In a robotic mower the blade motor's cup moves up and down through a hole in the chassis floor. The gap round it must stay closed to water and clippings. Datum: spindle axis, z up from the blades' underside at middle height.

1. Fixed end: a collar rim at z = 80, radius 60 to 63 mm. A flat flange clamps down to 1.2 mm above it.
2. Moving end: the cup's flat underside at z = 35, radius 38 mm, and a shield 1.2 mm below it. Four 6 mm spacers cross this gap at radius 32.3 mm, every 90°; water can reach them from below. The shield is open inside radius 25 mm.
3. The moving end travels 20 mm up and 20 mm down, without turning.
4. Room between: outside the cup's thread, radius 41 mm, and inside the collar, radius 60 mm. A fixed guide round the cup hangs down into this room to z = 65; its outside radius is 44.3 mm, and the folds must clear it too.
5. Rain to IP44, sun-warmed grass, all season. 15,000 a year.

Travel decides the folds. Six sloping panels between radius 48 and 57 mm are each 11.3 mm long, 68 mm in all. With the cutter lowest they span 61 mm, so the rubber is never taut. With it highest they span 21 mm, and six walls of about 1.2 mm still fit.

EPDM stands weather and repeated folding. It is pressed between two side blocks and stripped off its core, which the soft folds allow.

The upper flange is 1.5 mm thick and is squeezed to 1.2 mm on the collar.

The lower flange works differently. Few small screws would not squeeze a whole wide face evenly, so it is only 1 mm thick under the cup. A half-round bead at radius 36.7 mm does the sealing, pressed in by 0.5 mm. It lies outside the spacer holes, which end at 35.5 mm, so water that creeps up along the screws stays out of the chassis.

CAD program (FreeCAD, mm):

```python
"""Bellows."""

import math
import FreeCAD as App
import Part
from FreeCAD import Vector

THIN = 2.5
SMALL = (2.9, 2.3, 3.3, 6)
CUT_Z = 40
BELLOWS_T, BELLOWS_SET, BELLOWS_R = 1.5, 1.2, (48, 57)  # its flanges, free and fitted; its folds
BELLOWS_WEB, BELLOWS_BEAD = 1, (36.7, 0.7)  # under the cup the flange is thinner than its gap, and seals on a half-round bead outside the screws: its place and radius
CUP_Z = 35
SHIELD_Z = CUP_Z - BELLOWS_SET - THIN
SHIELD_SCREW_R = 32.3
CUP_R = 38
COLLAR_R, COLLAR_Z = 60, 120


def polar(radius, angle):
    return radius * math.cos(math.radians(angle)), radius * math.sin(math.radians(angle))


def rounding(before, corner, after, radius):
    """The start, middle and end of the arc that rounds a corner."""
    a, b = (before - corner).normalize(), (after - corner).normalize()
    half = a.getAngle(b) / 2
    reach = radius / math.tan(half)
    middle = corner + (a + b).normalize() * (radius / math.sin(half) - radius)
    return corner + a * reach, middle, corner + b * reach


def outline(points, folds, radius):
    """The edges of an open line through these (x, z) points, rounded at the folds."""
    corners = [Vector(x, 0, z) for x, z in points]
    edges, start = [], corners[0]
    for k in range(1, len(corners)):
        if points[k] in folds:
            first, middle, last = rounding(corners[k - 1], corners[k], corners[k + 1], radius)
            edges.append(Part.LineSegment(start, first).toShape())
            edges.append(Part.Arc(first, middle, last).toShape())
            start = last
        else:
            edges.append(Part.LineSegment(start, corners[k]).toShape())
            start = corners[k]
    return edges


def hole(d, z0, z1, x, y):
    return Part.makeCylinder(d / 2, abs(z1 - z0), Vector(x, y, min(z0, z1)))


def bellows_line(wall=0):
    """The bellows' inside between its flanges, at the middle height, or a line so far outside it."""
    low, high = SHIELD_Z + THIN + BELLOWS_T, COLLAR_Z - CUT_Z
    return [(BELLOWS_R[k % 2] + 1.5 * wall, low + 1.5 + (high - low - 4) * k / 6) for k in range(7)]


low, high, t = SHIELD_Z + THIN, COLLAR_Z - CUT_Z, BELLOWS_T
inside, outside, web = bellows_line(), bellows_line(1.3), low + BELLOWS_WEB
bead_x, bead_r = BELLOWS_BEAD
points = [
    (bead_x + bead_r, web), (CUP_R + 1, web), (CUP_R + 2, low + t), (inside[0][0], low + t),
    *inside,
    (inside[-1][0], high + t), (COLLAR_R + 4, high + t), (COLLAR_R + 4, high), (outside[-1][0], high),
    *outside[::-1],
    (outside[0][0], low), (26, low), (26, web), (bead_x - bead_r, web),
]
edges = outline(points, inside[1:-1] + outside[1:-1], 1)
bead = Part.Arc(Vector(bead_x - bead_r, 0, web), Vector(bead_x, 0, web + bead_r), Vector(bead_x + bead_r, 0, web))
edges.append(bead.toShape())
wall = Part.Face(Part.Wire(edges))
bellows = Part.makeSolid(wall.revolve(Vector(0, 0, 0), Vector(0, 0, 1), 360))
bellows = bellows.cut([hole(SMALL[3] + 0.4, 0, CUP_Z + 1, *polar(SHIELD_SCREW_R, a)) for a in range(0, 360, 90)])

result = bellows
Part.show(result)
```
